In a small toy aircraft a soft lithium cell lies flat in its bay and would rattle there. This part sits on top of the cell and steadies it against the bay's roof. Datum: the middle of the cell's top face, x along its length.

- Cell: 32 x 20.5 mm. Beyond x = 11 its taped end is 1 mm lower.
- Roof: 1.0 mm above the cell, with a 7.8 mm wide trough along its middle.
- In the trough lie the cell's plug and its socket, hard and 5.2 mm wide, from x = -3.8 to 8.2. Their underside is 1.2 mm above the cell.
- The cell's leads rise from x = 12 on and must stay free.
- The cell thickens with age and must find room to do so. Nothing hard or sharp may press on it.
- The cell weighs 7.4 g and must stay put in a fall from 0.8 m.
- A parent renews the cell, so the pad goes in and out with it.
- 100,000 a year.

Soft foam fills the gap and gives way as the cell swells. A rigid spacer would press on the pouch.

The pad is 1.5 mm thick in a 1.0 mm gap, so it is squeezed by a third when the bay is shut and keeps a light hold on the cell. It is 18 mm wide, which spans the trough and bears on about 5 mm of flat roof on each side. Its middle lies under the plug and socket, where it is squeezed by a fifth, to 1.2 mm; it starts at x = -4.3 and reaches past both their ends, so it keeps them off the pouch. Its 14 mm of length is centred at x = 2.7, so it ends at 9.7: short of the step at the taped end, and clear of the leads.

It is cut from self-adhesive sheet on a steel-rule die, with 1 mm corners that do not peel easily. Stuck to the cell, it comes out with it.

The model, in OpenSCAD:

```openscad
// Cell pad. The origin is the middle of its underside, which sits on the cell's top face at x = 2.7; z points up to the roof.

$fn = 96;

cell_pad = [14, 18, 1.5];
foam_corner = 1;

module foam(size) {
    linear_extrude(size.z)
        offset(r = foam_corner)
            square([size.x - 2 * foam_corner, size.y - 2 * foam_corner], center = true);
}

foam(cell_pad);
```
